Background: a small drone stands on four legs, one under each motor. The arms are channels open at the bottom, with wires inside. This part closes the channel and carries the leg.

Requirements, in mm, x outward from the arm's fold axis, z up from the ground:
- The arm's lower edge is at z 24.7. It is 16 wide near the axis and 13.4 at x 39.5, with 1.0 walls, and ends in a motor cup of radius 11 about x 45.5.
- The hub, 10.4 across, passes through.
- Screw bosses of the arm: (14, 0) and (45.8, ±7.4), for 1.7 mm screws from below.
- While folding, it passes over a fixed floor at z 23.2 that reaches 8.9 from the axis under the open arm. Under the folded arm, turned by 125°, the floor reaches 11 along the arm's middle and 17 along its edge nearer the body.
- Load: a 10 N knock on the foot from any side.
- Left and right arms are mirror images.
- 200,000 a year.

Between the arm's edge and the fixed floor there is 1.5 mm. A 1 mm plate leaves 0.5 mm to swing. The head of the screw at x 14 hangs 1.4 mm below the plate, lower than the floor's top, but even with the arm folded it stays 0.8 mm outside the floor's edge. Screwed at both ends, it turns the open channel into a closed box, which resists twisting far better.

I mould plate, bowl and leg in one piece of ABS. The bowl drops to z 21.5 under the motor cup and gives the two outer screws sunk seats 1.2 mm thick. The leg is hollow with walls of about 1 mm, open at the top for the mould's core. It narrows from 12 x 9 mm to 6 x 5 mm at the foot. A sideways 10 N at the foot gives 215 N mm at the root, only about 3 MPa.

Two pairs of lips fit inside the arm's walls with 0.08 mm to spare and keep the long edges in line between the screws. Everything is symmetrical about the arm's middle, so one mould serves left and right.

The model, in FreeCAD:

```python
"""Undercover. Closes the arm from below and carries the leg"""

import math
import FreeCAD as App
import Part
from FreeCAD import Vector

WALL = 1.0
SKIN = 1.2  # height of the fixed floor's top above DECK_Z
DRAFT = math.tan(math.radians(1))
SLIGHT = math.tan(math.radians(0.6))  # draft of posts, ribs and bores
DECK_Z = 22  # the frame's underside
FLOOR_Z = DECK_Z + SKIN
CLEAR_D = 1.9
HEAD_ROOM_D = 3.8
SEAT = 1.2  # plastic under a screw's head
ARM_L = 45.5
HUB_D = 10.4
SHIM_T = 0.5
ARM_Z = FLOOR_Z + SHIM_T + WALL
ARM_HALF = 8.1
ARM_TAPER = 0.036
ARM_START = 3.2
CUP_R = 11
CUP_SCREWS, ROOT_SCREW = [(ARM_L + 0.3, 7.4), (ARM_L + 0.3, -7.4)], (14, 0)  # held at both ends, the undercover makes the arm a box
BOWL_Z, LEG, LEG_X = 21.5, (12, 9, 6, 5), ARM_L + 2.5  # the leg's sizes at its root and its foot


def oblong(width, length, radius, x, z):
    """A rectangle with round corners, centred on (x, 0) at height z."""
    arcs = []
    for i, j, start in ((1, 1, 90), (1, -1, 0), (-1, -1, -90), (-1, 1, -180)):
        centre = Vector(x + i * (width / 2 - radius), j * (length / 2 - radius), z)
        angles = [math.radians(start - turn) for turn in (0, 45, 90)]
        arcs.append([centre + Vector(radius * math.cos(a), radius * math.sin(a), 0) for a in angles])
    edges = []
    for arc, following in zip(arcs, arcs[1:] + arcs[:1]):
        edges += [Part.Arc(*arc).toShape(), Part.LineSegment(arc[2], following[0]).toShape()]
    return Part.Wire(edges)


def prism(*wires):
    """A solid carried up through the wires."""
    return Part.makeLoft(list(wires), True, True)


def post(x, y, root_z, tip_z, d):
    """A round boss or core pin, d across at its tip and wider toward its root."""
    height = tip_z - root_z
    return Part.makeCone(d / 2 + height * SLIGHT, d / 2, height, Vector(x, y, root_z))


def hole(x, y, z0, z1, d):
    return Part.makeCylinder(d / 2, z1 - z0, Vector(x, y, z0))


def turned(profile):
    """A solid of revolution about z from an outline of (radius, height)."""
    points = [Vector(r, 0, z) for r, z in profile]
    face = Part.Face(Part.makePolygon(points + points[:1]))
    return face.revolve(Vector(0, 0, 0), Vector(0, 0, 1), 360)


def arm_half(x):
    return ARM_HALF - ARM_TAPER * x


def strip(x0, x1, z, inset=0, draft=0):
    """The arm's outline between two stations, with every side moved in by draft."""
    x0, x1 = x0 + draft, x1 - draft
    inset += draft * math.hypot(1, ARM_TAPER)
    points = [Vector(x, side * (arm_half(x) - inset), z) for x, side in ((x0, 1), (x1, 1), (x1, -1), (x0, -1))]
    return Part.makePolygon(points + points[:1])


def bowl(inset):
    return turned([
        (0, BOWL_Z + inset),
        (CUP_R - 0.9 - 0.7 * inset, BOWL_Z + inset),
        (CUP_R - 0.15 - inset, ARM_Z - 1 + 0.3 * inset),
        (CUP_R - inset, ARM_Z),
        (0, ARM_Z),
    ]).translated(Vector(ARM_L, 0, 0))


def leg(inset):
    ends = [(LEG[2:], 2.2, inset), (LEG[:2], 3.6, BOWL_Z + WALL)]
    return prism(*[oblong(width - 2 * inset, length - 2 * inset, radius - inset, LEG_X, z) for (width, length), radius, z in ends])


plate = prism(strip(ARM_START, ARM_L - 6, ARM_Z - WALL, draft=WALL * DRAFT), strip(ARM_START, ARM_L - 6, ARM_Z))
cover = plate.multiFuse([bowl(0), leg(0)]).removeSplitter()

hollow = bowl(WALL)
for spot in CUP_SCREWS:
    hollow = hollow.cut(post(*spot, BOWL_Z, ARM_Z, HEAD_ROOM_D + 1.9))
cover = cover.cut(hollow).cut(leg(WALL))
cover = cover.cut(hole(0, 0, FLOOR_Z, ARM_Z, HUB_D + 0.3))

for x0, x1 in ((13, 17), (24, 28)):  # lips that locate it between the arm's walls
    lips = prism(strip(x0, x1, ARM_Z, WALL + 0.08), strip(x0, x1, ARM_Z + 0.9, WALL + 0.08, 0.02))
    gap = prism(strip(x0 - 1, x1 + 1, ARM_Z, 2 * WALL + 0.08), strip(x0 - 1, x1 + 1, ARM_Z + 1, 2 * WALL + 0.08))
    cover = cover.fuse(lips.cut(gap))

for spot in CUP_SCREWS:
    cover = cover.cut(post(*spot, BOWL_Z, ARM_Z - SEAT, HEAD_ROOM_D - 0.2))
for spot in (*CUP_SCREWS, ROOT_SCREW):
    cover = cover.cut(hole(*spot, BOWL_Z, ARM_Z, CLEAR_D))

result = cover.removeSplitter()
Part.show(result)
```
